- Joins a robot's forearm to its first wrist joint and holds that joint's drive. 50 a year.
- Datum: the joint's axis z, from the housing's open end.
- Next link: turns 0.7 mm off the open end. Its rubber lip rubs on that end's face, from 43.5 mm radius outward, and seals it.
- Drive: a 67.9 mm body. Its 84 mm flange seats at z = 13.5 and takes twelve M3 screws on a 74 mm circle. A 69 mm board ends at z = 96; leads run round it out to 40 mm radius.
- Forearm: its axis crosses z at 67, toward +x. An 80 mm spigot, 14.5 mm long, reaches in from x = 63, held by ten radial M3 countersunk screws at x = 56.5. An 11 mm wide rubber band covers them, on an 87 mm seat.
- Rear cap: its plane crosses the axis at z = 108, tilted 9°; three M3 screws at 39.5 mm radius.
- Load: 55 N m in any direction, 170 N.
- Dust, showers.

A hollow T with two crossing bores wastes most of a milled block, and 50 a year do not carry a die. So it is sand-cast in A356 about a core, and only the three ends are machined.

The barrel is 90 mm outside with a 4 mm wall, which leaves 41 mm radius for the leads. At the open end an 84.6 mm recess hides the drive's flange. Its skirt is only 2.7 mm thick but carries nothing except the next link's sealing lip: the load enters at the ring behind it, where a 68 mm bore, 14 mm long, centres the drive and twelve threads hold it.

The branch ends in the 80 mm socket. Its weakest section is the 3.5 mm wall under the band, pierced by ten countersunk holes. 55 N m stresses it to about 4 MPa, so casting sets the walls, not strength.

A 6 mm blend joins barrel and branch. Three bosses inside the rim take the cap's screws. As cast they clear the board by only 0.8 mm, and a sand core can lie 1 mm off, so some castings would not let the board in. So the bosses' inner sides are bored to 71 mm diameter about the joint's axis, down to z = 89, and the board passes each with 1 mm to spare.

The model, in build123d:

```python
"""Forearm housing."""

import math
from dataclasses import dataclass
from build123d import *

UP = (Align.CENTER, Align.CENTER, Align.MIN)
PITCH = {2: 0.4, 3: 0.5, 4: 0.7, 5: 0.8, 6: 1, 8: 1.25, 12: 1.75}  # metric coarse
TAP_DRILL = {3: 2.5, 4: 3.3, 5: 4.2, 6: 5, 8: 6.8, 12: 10.2}
CLEAR = {3: 3.4, 4: 4.5, 5: 5.5, 6: 6.6, 8: 9, 12: 13.5}
LEAD = 0.5  # lead-in chamfer
GAP = 0.7
STAR_SHEET = 1.9
STAR_LIFT = 6
SHIM = 1
WAVE_FITTED = 2.2
BOARD_LIFT = 19
HEAD_HEIGHT = 2
HEAD_GAP = 0.5
TUBE_STEP = 1
TUBE_HUB = (4.5, 6)
CAN_LIP = 1.5
FLOAT = 1.5


@dataclass(frozen=True)
class Socket:
    """Where two pieces of the arm meet: a spigot in a bore, with a circle of radial screws under a rubber band. The bore opens toward +z."""
    name: str
    d: float
    bore: float
    depth: float
    band: float
    screw: int
    length: int
    screws: int
    screw_z: float  # two diameters or so behind the mouth

    rebate = property(lambda s: s.d - 3)


SMALL_SOCKET = Socket("Small", 90, 80, 14.5, 11, 3, 8, 10, -6.5)


@dataclass(frozen=True)
class Reducer:
    """Hollow strain wave unit of the high-torque series, 100 to 1, with its crossed roller output bearing"""
    size: int
    steady: float  # N m: its limit for average torque
    peak: float  # and for repeated peaks
    od: float
    flange: float
    pcd: float
    screw: int
    body: float
    depth: float
    out_z: float
    length: float
    bore: float
    shaft: float
    out_d: float
    out_pcd: float
    out_screw: int
    in_d: float
    in_pcd: float
    in_screw: int
    grams: tuple


@dataclass(frozen=True)
class Motor:
    """Frameless 48 V torque motor"""
    od: float
    stack: float
    length: float
    gap_d: float
    bore: float
    torque: float
    amps: float
    grams: tuple


@dataclass(frozen=True)
class Joint:
    """One size of joint. Heights are from the reducer's seat toward the cap, but for seat itself, out_face and ring_top, which are from the housing's end."""
    name: str
    socket: Socket
    reducer: Reducer
    motor: Motor
    bearing: tuple  # bore, outside, width, grams
    snap_ring: tuple  # groove, thickness
    can: float
    can_flange: float
    shaft_bore: float
    shaft_floor: float
    tube: tuple  # outside, wall, and the outside of its bearing
    tracks: tuple  # radii at which the motor's and the output's encoder are read
    board: float
    board_bore: float
    wall: float
    cap: tuple  # depth on the axis, slant of its rim, screw, screws, first angle
    screws: tuple  # lengths at the reducer's flange, its output, its input and the cap
    speed: float
    peak: float  # N m at the driver's current limit
    plugs: tuple  # x of the bus's two plugs on the board
    lead: float  # diameter of each of the motor's leads
    wave: tuple  # the brake's wave spring: outside, thickness, waves, newtons as fitted
    shim: float  # outside of the ring behind it
    preload: tuple  # the rear bearing's wave washer: thickness, waves, newtons as fitted
    flat_plugs: bool = False  # right-angle plugs, where the cap is too low for upright ones

    d = property(lambda j: j.socket.d)
    rated = property(lambda j: min(j.reducer.steady, round(j.motor.torque * RATIO * EFFICIENCY)))
    seat = property(lambda j: j.reducer.flange + j.reducer.screw + 0.5)
    out_face = property(lambda j: j.seat - j.reducer.out_z)
    ring_top = property(lambda j: j.seat + j.can_flange + 14)
    input_end = property(lambda j: j.reducer.length - j.reducer.out_z - 1)
    stack_z = property(lambda j: j.input_end + 2.5)
    floor_z = property(lambda j: j.stack_z + (j.motor.stack + j.motor.length) / 2 + 2)
    bearing_top = property(lambda j: j.floor_z + j.bearing[2])
    rear = property(lambda j: j.bearing_top + FLOAT + CAN_LIP)
    clip_z = property(lambda j: j.rear + STAR_LIFT + STAR_SHEET + WAVE_FITTED + SHIM)
    board_z = property(lambda j: j.rear + BOARD_LIFT)
    shaft_end = property(lambda j: j.board_z - HEAD_HEIGHT - HEAD_GAP)
    pin_r = property(lambda j: j.bearing[1] / 2 + 3.5)
    post_r = property(lambda j: j.pin_r + 1)
    tube_seat = property(lambda j: j.tube[0] - TUBE_STEP)
    tube_z = property(lambda j: -j.socket.depth - TUBE_HUB[1])  # from the housing's end


RATIO, EFFICIENCY = 100, 0.8
SMALL = Joint("Small", SMALL_SOCKET, Reducer(17, 51, 70, 84, 7, 74, 3, 64, 28.5, 20, 56.5, 19, 24, 54, 40, 3, 32, 27, 3, (680, 200, 120)),
              Motor(60, 10, 19, 43, 33, 0.5, 5.5, (68, 70, 54)), (40, 52, 7, 33), (38.5, 1.5), 68, 3, 33, 16, (15, 1.5, 21), (14.7, 9.5), 69, 14, 4, (20, 9, 3, 3, 60), (16, 8, 20, 10),
              180, 54, (-28, 12.5), 2, (48, 0.5, 3, 85), 50, (0.4, 4, 50), True)


@dataclass(frozen=True)
class Housing:
    """A joint's T-shaped casting: z runs from its end to the top of the cap, the branch points along +x."""
    name: str
    joint: Joint
    branch_z: float
    branch: float  # to the end of what it carries
    socket: Socket
    top: float
    blend: float


FOREARM_HOUSING = Housing("Forearm housing", SMALL, 67, 63, SMALL_SOCKET, 128, 6)
BOARD_WAY = (71, 89)  # bored past the cap's bosses, to let the board in wherever the core lay: diameter, and z of its end


def polar(r, angle, z=0.0):
    return Vector(r * math.cos(math.radians(angle)), r * math.sin(math.radians(angle)), z)


def ring_of(r, count, z=0.0, start=0.0):
    return [polar(r, start + k * 360 / count, z) for k in range(count)]


def frame(origin, x, z):
    return Plane(origin=origin, x_dir=x, z_dir=z).location


def point(place, *at):
    return (place * Pos(*at)).position


def way(place, *along):
    return point(place, *(along or (0, 0, 1))) - place.position


@dataclass(frozen=True)
class Bore:
    """A drilled hole, perhaps tapped, countersunk or reamed."""
    at: Vector
    along: Vector
    d: float
    depth: float
    tap: int = 0
    thread: float = 0
    sink: float = 0
    ream: bool = False
    through: bool = True
    pointed: bool = False

    def moved(self, place):
        return Bore(point(place, self.at), way(place, self.along), self.d, self.depth, self.tap, self.thread, self.sink, self.ream, self.through, self.pointed)

    def seat(self, lift=0.0):
        """Where a screw's head bears, so far above the mouth."""
        return Plane(origin=self.at - self.along * lift, z_dir=-self.along).location


def plain(at, along, d, depth, **more):
    return Bore(Vector(at), Vector(along).normalized(), d, depth, **more)


def tapped(at, along, m, length, through=False):
    return plain(at, along, TAP_DRILL[m], length if through else length + 2 * PITCH[m], tap=m, thread=length, through=through)


def drill(bores):
    """Cuts the holes from the part that is being built. Threads are plain, at their major diameter."""
    tools = []
    for b in bores:
        r = b.d / 2
        if b.tap:
            wall = [(b.tap / 2, -0.1), (b.tap / 2, b.thread)] + [(r, b.thread), (r, b.depth)] * (b.depth > b.thread)
        else:
            wall = [(b.sink / 2, -2), (b.sink / 2, 0), (r, b.sink / 2 - r), (r, b.depth)] if b.sink else [(r, 0), (r, b.depth)]
        tip = 0.3 * b.d if (b.ream or b.pointed) and not b.through else 0
        outline = Wire.make_polygon([(x, 0, z) for x, z in ((0, wall[0][1]), *wall, (0, b.depth + tip))])
        tools.append(Plane(origin=b.at, z_dir=b.along) * Solid.revolve(Face(outline), 360, Axis.Z))
    add(tools, mode=Mode.SUBTRACT)


def half_section(profile):
    with BuildSketch(Plane.XZ) as section:
        with BuildLine():
            Polyline(*profile, close=True)
        make_face()
    return section.sketch


def turned(profile, bores=()):
    """A piece that is revolved about z from (radius, z) corners, then drilled."""
    with BuildPart() as piece:
        revolve(half_section(profile), Axis.Z)
        if bores:
            drill(bores)
    return piece.part


def sleeve_profile(od, bore, length, edge=0.0):
    if not edge:
        return [(bore / 2, 0), (od / 2, 0), (od / 2, length), (bore / 2, length)]
    return [(bore / 2, 0), (od / 2 - edge, 0), (od / 2, edge), (od / 2, length - edge), (od / 2 - edge, length), (bore / 2, length)]


def sleeve(od, bore, length, edge=0.0):
    return turned(sleeve_profile(od, bore, length, edge))


HEADS = {  # across, height, key
    "ISO4762": {3: (5.5, 3, 2.5), 4: (7, 4, 3), 5: (8.5, 5, 4), 6: (10, 6, 5), 8: (13, 8, 6)},
    "ISO7380": {3: (5.7, 1.65, 2), 4: (7.6, 2.2, 2.5), 5: (9.5, 2.75, 3), 6: (10.5, 3.3, 4), 8: (14, 4.4, 5)},
    "ISO10642": {3: (6.72, 1.86, 2), 4: (8.96, 2.48, 2.5), 5: (11.2, 3.1, 3), 8: (17.92, 4.96, 5)},
    "ISO4017": {8: (13, 5.3, 0), 12: (18, 7.5, 0)},
    "ISO4026": {3: (3, 0, 1.5), 4: (4, 0, 2), 6: (6, 0, 3)},
    "TAPPING": {3.5: (6.6, 2.9, 2)}}


def socket_screws(s):
    """The countersunk holes round a socket."""
    return [plain(polar(s.rebate / 2, a, s.screw_z), polar(-1, a), CLEAR[s.screw], (s.rebate - s.bore) / 2 + 0.5, sink=HEADS["ISO10642"][s.screw][0] + 0.4)
            for a in (360 * (k + 0.5) / s.screws for k in range(s.screws))]


def socket_bore(s):
    """From the mouth to the shoulder, as (radius, z)."""
    return [(s.bore / 2 + LEAD, -GAP), (s.bore / 2, -GAP - LEAD), (s.bore / 2, -s.depth)]


def cut_socket(s, place):
    bore = turned([(0, -GAP), *socket_bore(s), (0, -s.depth)])
    rebate = Pos(0, 0, -s.band) * sleeve(s.d + 10, s.rebate, s.band)
    add([place * bore, place * rebate], mode=Mode.SUBTRACT)
    drill([h.moved(place) for h in socket_screws(s)])


def rim_frame(j, top):
    """The slanted plane on which the cap sits."""
    return Pos(0, 0, top - j.cap[0]) * Rot(0, -j.cap[1], 0)


def cap_screws(j):
    """Where the cap's screws stand on that plane."""
    _, slant, screw, count, start = j.cap
    return [Vector(p.X / math.cos(math.radians(slant)), p.Y) for p in ring_of(j.d / 2 - screw - 2.5, count, 0, start)]


def branch_frame(h):
    return frame((h.branch, 0, h.branch_z), (0, 0, 1), (1, 0, 0))


def housing_skin(h, stock=0.0):
    """Barrel and branch with their blend, running past all three ends by stock."""
    j = h.joint
    with BuildPart() as skin:
        with Locations(Location((0, 0, -40), (0, 0, 180))):
            Cylinder(j.d / 2, h.top + 80, align=UP)
        with Locations(Location((0, 0, h.branch_z), (0, 90, 0))):
            Cylinder(min(h.socket.d, j.d - 1.5) / 2, h.branch - GAP + stock, align=UP)
        fillet([e for e in skin.edges() if e.geom_type == GeomType.BSPLINE], h.blend)
        split(bisect_by=Plane.XY.offset(-stock), keep=Keep.TOP)
        split(bisect_by=Plane(rim_frame(j, h.top)).offset(stock), keep=Keep.BOTTOM)
    return skin.part


def housing_room(h, past=20.0):
    """What the core leaves: a ring stays for the reducer's screws, and a boss for each screw of the cap."""
    j = h.joint
    ring, inside = j.can / 2 - 2, j.d / 2 - j.wall
    with BuildPart() as branch:
        with Locations(Location((0, 0, h.branch_z), (0, 90, 0))):
            Cylinder(h.socket.bore / 2 - 2, h.branch + past, align=UP)
        with Locations(Rot(0, 0, 180)):
            Cylinder(j.d / 2 + 1.5, j.ring_top, align=UP, mode=Mode.SUBTRACT)
    with BuildPart() as room:
        with Locations(Rot(0, 0, 180)):
            add(turned([(0, -past), (ring, -past), (ring, j.ring_top - 2), (inside, j.ring_top - 2 + inside - ring), (inside, h.top + past), (0, h.top + past)]))
        add(branch.part)
        boss, length = j.cap[2] + 1.2, 3.5 * j.cap[2]
        with Locations(*[point(rim_frame(j, h.top), p) for p in cap_screws(j)]):
            add(turned([(0, -length - 2), (boss - 2, -length - 2), (boss, -length), (boss, 5), (0, 5)]), mode=Mode.SUBTRACT)
    return room.part


def housing_seat(j):
    """The bored end that takes the motor can and hides the reducer's flange, as (radius, z)."""
    seat = j.seat + j.can_flange
    return [(j.reducer.od / 2 + 0.3, 0), (j.reducer.od / 2 + 0.3, seat), (j.can / 2 + LEAD, seat), (j.can / 2, seat + LEAD), (j.can / 2, j.ring_top + 2)]


def flange_screws(j, z=0.0):
    return ring_of(j.reducer.pcd / 2, 12, z, 15)


def seat_taps(j):
    return [tapped(p, (0, 0, 1), j.reducer.screw, j.screws[0] - j.reducer.flange - j.can_flange + 1) for p in flange_screws(j, j.seat + j.can_flange)]


def rim_taps(h):
    return [tapped(p, (0, 0, -1), h.joint.cap[2], 2 * h.joint.cap[2] + 0.5).moved(rim_frame(h.joint, h.top)) for p in cap_screws(h.joint)]


h = FOREARM_HOUSING

j = h.joint
with BuildPart() as housing:
    add(housing_skin(h))
    add(housing_room(h), mode=Mode.SUBTRACT)
    with Locations(Rot(0, 0, 180)):
        add(turned([(0, 0), *housing_seat(j), (0, j.ring_top + 2)]), mode=Mode.SUBTRACT)
    cut_socket(h.socket, branch_frame(h))
    with Locations((0, 0, BOARD_WAY[1])):
        Cylinder(BOARD_WAY[0] / 2, h.top - BOARD_WAY[1], align=UP, mode=Mode.SUBTRACT)
    drill(seat_taps(j) + rim_taps(h))

result = housing.part
```
